Each folding arm of a pocket quadcopter needs a spring that snaps it open and shut. Datum: the arm's hinge axis, in mm.

- The arm's root carries a round lobe of radius 1.3, centred 4.9 from the axis and cut off at 5.8. It passes the spring in a 41° swing.
- At both ends of the swing the spring should press the lobe with about 2 N; over the crest, no more than about 6 N.
- It rests on two upright round ribs, whose faces lie 7.8 from the axis and 8.3 to either side. Stops stand 9.5 to either side.
- At the ribs the seat is 2.4 high. A second spring, for the other arm, sits directly against it there, and the two must move independently.
- It must not take a set over years of folding by hand.
- Quantity: 400,000 a year.

A leaf across the two ribs, with a bent nose in the middle, does this in one piece. I blank it from hard 301 strip, 0.2 mm thick, and form it in the same tool, which suits 400,000 a year.

The nose is rounded to 1.2 mm inside, with flanks at 50°, so the lobe rides over it and then drops behind it. That drop is the snap. The wings slope back at 12° to the ribs, and the leaf is 18.6 mm long, which leaves 0.2 mm to each stop.

Bending is greatest at the nose, so the leaf is 4.9 mm wide there and tapers to 2.4 mm at its feet. The edge toward the second spring is relieved by 0.3 mm between the feet, so only the feet touch.

The shape is as fitted. Free, the nose stands 0.5 mm prouder, which gives the 2 N. I estimate 5.6 N on the crest; force and set are to be tested.

The model, in CadQuery:

```python
"""Detent spring. As fitted. The nose points to +z."""

from math import cos, radians, sin, tan
import cadquery as cq

SPRING_T, SPRING_W, SPRING_END_W, SPRING_HALF, SPRING_WAIST, SPRING_FOOT, SPRING_RELIEF = 0.2, 5.2, 2.4, 9.3, 2.8, 7.8, 0.3
SPRING_R = 1.2
NOSE_ANGLE = 50
NOSE_FLANK = 0.35
WING_ANGLE = 12


def spring_corners():
    """Half of a detent leaf's middle line, from the nose to the tip, before it is rounded. The origin is the centre of the nose."""
    radius, flank, wing = SPRING_R + SPRING_T / 2, radians(NOSE_ANGLE), radians(WING_ANGLE)
    peak, side = radius / cos(flank), radius * (tan(flank) + tan((flank - wing) / 2)) + NOSE_FLANK
    x, z = side * cos(flank), peak - side * sin(flank)
    return [(0, peak), (x, z), (SPRING_HALF, z - (SPRING_HALF - x) * tan(wing))]


def spring_side(offset):
    """The rounded line at an offset above a detent leaf's middle line, from tip to tip: the ends of its lines and the middles of its arcs."""
    radius, flank, wing = SPRING_R + SPRING_T / 2, radians(NOSE_ANGLE), radians(WING_ANGLE)
    nose_r, bend_r = radius + offset, radius - offset
    bend_x = 2 * radius * sin(flank) + NOSE_FLANK * cos(flank)
    bend_z = 2 * radius * cos(flank) - NOSE_FLANK * sin(flank)
    tip_x, tip_z = spring_corners()[-1]
    half = [(nose_r * sin(flank), nose_r * cos(flank))]
    half += [(bend_x - bend_r * sin(a), bend_z - bend_r * cos(a)) for a in (flank, (flank + wing) / 2, wing)]
    half += [(tip_x + offset * sin(wing), tip_z + offset * cos(wing))]
    return [(-x, z) for x, z in reversed(half)] + [(0, nose_r)] + half


def spring_outline():
    """A detent leaf in plan, from the nose to the tip and back. It is widest where it bends most, and only its feet touch the other leaf."""
    return [(SPRING_FOOT - 2 * SPRING_RELIEF, SPRING_RELIEF), (SPRING_FOOT, 0), (SPRING_HALF, 0), (SPRING_HALF, SPRING_END_W), (SPRING_FOOT, SPRING_END_W), (SPRING_WAIST, SPRING_W)]


top, bottom, outline = spring_side(SPRING_T / 2), spring_side(-SPRING_T / 2)[::-1], spring_outline()

plan = (
    cq.Workplane("XY")
    .polyline(outline + [(-x, y) for x, y in reversed(outline)])
    .close()
    .extrude(SPRING_W, both=True)
)

spring = (
    cq.Workplane("XZ")
    .moveTo(*top[0])
    .lineTo(*top[1])
    .threePointArc(top[2], top[3])
    .lineTo(*top[4])
    .threePointArc(top[5], top[6])
    .lineTo(*top[7])
    .threePointArc(top[8], top[9])
    .lineTo(*top[10])
    .lineTo(*bottom[0])
    .lineTo(*bottom[1])
    .threePointArc(bottom[2], bottom[3])
    .lineTo(*bottom[4])
    .threePointArc(bottom[5], bottom[6])
    .lineTo(*bottom[7])
    .threePointArc(bottom[8], bottom[9])
    .lineTo(*bottom[10])
    .close()
    .extrude(-SPRING_W)
    .intersect(plan)
)

result = spring
```
